In a small screw-driven slide this bracket carries the motor and passes 135 N of thrust, either way, to the base. Take the screw's axis at the motor's face as datum: the 35 mm square motor has a 22 mm pilot 2 mm high and four M3 holes on a 26 mm square, which its own tie screws fill from behind up to 4.5 mm from that face. The base lies 27.5 mm below the axis, with two M3 screws from below, reaching 5.3 mm above it, 7.5 mm forward and two 2 mm dowels standing 3 mm proud, 2.5 mm forward on the left and 12.5 mm on the right, all 12.5 mm off centre; between them runs a 15 mm wide rail whose top is 20 mm below the axis. The carriage's home stop is a face 15 mm forward, struck by three 5.5 mm screw heads centred on a 22.2 mm circle round the axis, one of them straight below it; a sensor sits on the left side on two M3 screws 10 mm forward, 1 mm above and 7 mm below the axis. Yearly need: 2,000.

Motor and stop face fix the thickness at 15 mm, and the motor fixes the width at 35 mm. I mill the bracket from 6061 flat bar in four set-ups and anodise it.

The 22 mm pilot bore runs right through, so the screw passes and the sensor's M3 holes can be tapped out into it. The motor screws sit in counterbores 6.3 mm deep. An M3 x 12 then reaches 3.3 mm into the motor and stops 1.2 mm short of the tie screws.

Two dowels aim the bracket, so the rail must not. Its window is 15.4 mm wide, 0.2 mm clear on each side, and ends 1.5 mm above the rail. The dowel holes are 2.02 mm, a sliding fit, so the bracket can be lowered on and lifted off. The foot holes are tapped 6.5 mm deep from below, which leaves the top free of screws.

The part in build123d (millimetres):

```python
"""Motor bracket. Origin on the screw's axis at the motor's face; z points to the carriage and y up."""

from build123d import *

WIDTH = 35
EDGE = 0.3  # chamfer on milled edges and at the mouths of seats
BURR = 0.15  # default chamfer of mouth(); no hole in this part uses it
TAP_DRILL = {1.6: 1.25, 3: 2.5}
M3_CLEAR = 3.4
M3_CBORE = 6
RAIL_W = 15
BRACKET_T, BRACKET_R = 15, 2
BRACKET_CBORE_DEPTH = 6.3  # leaves 1.2 mm between the tips of the mounting and tie screws
FOOT_DROP = 27.5  # from the screw down to the brackets' feet
FOOT_X, FOOT_TAP, FOOT_DRILL = 12.5, 6.5, 8  # M3 from below
WINDOW_DROP = 18.5
MOTOR_WINDOW_W = RAIL_W + 0.4  # clear of the rail: two dowels aim the motor bracket
DOWEL_D, DOWEL_L, DOWEL_PLAY, DOWEL_PITCH = 2, 6, 0.02, 10  # m6, tight in the base and sliding in the bracket
DOWEL_SPOTS = [(side * FOOT_X, (BRACKET_T + side * DOWEL_PITCH) / 2) for side in (-1, 1)]
DOWEL_DRILL, DOWEL_ROOM, REAMER_ROOM = 1.9, 0.5, 0.6
RELIEF_D, RELIEF_SPOTS = 3, [(-RAIL_W / 2, -17.4), (RAIL_W / 2, -17.4)]
BEAM_Z = -3
SENSOR_SCREW_Y = 10
SENSOR_PITCH = 8
SENSOR_ZS = (BEAM_Z + SENSOR_PITCH / 2, BEAM_Z - SENSOR_PITCH / 2)
FRAME = 35
HOLE_SQUARE = 26
PILOT_D = 22
TIE_SPOTS = [(x * HOLE_SQUARE / 2, y * HOLE_SQUARE / 2) for x, y in ((1, 1), (-1, 1), (-1, -1), (1, -1))]
HIGH = (Align.CENTER, Align.CENTER, Align.MAX)


def facing(origin, normal):
    """A work plane on a face; holes go in against its normal."""
    return Plane(origin, z_dir=normal)


def blind_thread(thread, tap_depth, drill_depth):
    """The room of a blind tapped hole, from z = 0 downward."""
    with BuildPart() as room:
        Cylinder(thread / 2, tap_depth, align=HIGH)
        Cylinder(TAP_DRILL[thread] / 2, drill_depth, align=HIGH)
    return room.part


def mouth(d, size=BURR):
    """The room of a chamfer at the mouth of a hole, from z = 0 downward."""
    with BuildPart() as room:
        Cone(d / 2, d / 2 + size, size, align=HIGH)
    return room.part


def dowel_hole(d, depth):
    """The room of a blind reamed hole with its lead-in, from z = 0 downward."""
    lead_in = mouth(d, EDGE)
    with BuildPart() as room:
        Cylinder(d / 2, depth, align=HIGH)
        Cylinder(DOWEL_DRILL / 2, depth + REAMER_ROOM, align=HIGH)
        add(lead_in)
    return room.part


def rail_window(width):
    """Where the rail runs into a bracket, with drilled reliefs at its corners."""
    with BuildSketch() as window:
        with Locations((0, -WINDOW_DROP)):
            Rectangle(width, FOOT_DROP, align=(Align.CENTER, Align.MAX))
        with Locations(*RELIEF_SPOTS):
            Circle(RELIEF_D / 2)
        with Locations((-width / 2, -FOOT_DROP), (width / 2, -FOOT_DROP)):
            RegularPolygon(EDGE, 4)  # lead-in
    return window.sketch


foot_hole, window = blind_thread(3, FOOT_TAP, FOOT_DRILL), rail_window(MOTOR_WINDOW_W)
pin_hole = dowel_hole(DOWEL_D + DOWEL_PLAY, DOWEL_L / 2 + DOWEL_ROOM)
with BuildPart() as bracket:
    with BuildSketch() as outline:
        with Locations((0, FRAME / 2)):
            Rectangle(WIDTH, FRAME / 2 + FOOT_DROP, align=(Align.CENTER, Align.MAX))
        fillet(outline.vertices().group_by(Axis.Y)[-1], BRACKET_R)
        Circle(PILOT_D / 2, mode=Mode.SUBTRACT)  # NEMA 14 pilot, H7
    extrude(amount=BRACKET_T)
    chamfer(bracket.edges().filter_by(Plane.XY), EDGE)
    extrude(window, amount=BRACKET_T, mode=Mode.SUBTRACT)
    with Locations(*[(x, y, BRACKET_T) for x, y in TIE_SPOTS]):
        CounterBoreHole(M3_CLEAR / 2, M3_CBORE / 2, BRACKET_CBORE_DEPTH)
    with Locations(*[facing((x, -FOOT_DROP, BRACKET_T / 2), (0, -1, 0)) for x in (-FOOT_X, FOOT_X)]):
        add(foot_hole, mode=Mode.SUBTRACT)
    with Locations(*[facing((-x, -FOOT_DROP, y), (0, -1, 0)) for x, y in DOWEL_SPOTS]):
        add(pin_hole, mode=Mode.SUBTRACT)
    with Locations(*[facing((WIDTH / 2, y, SENSOR_SCREW_Y), (1, 0, 0)) for y in SENSOR_ZS]):
        Cylinder(3 / 2, WIDTH / 2, align=HIGH, mode=Mode.SUBTRACT)  # M3 for the sensor, through to the bore

result = bracket.part
```
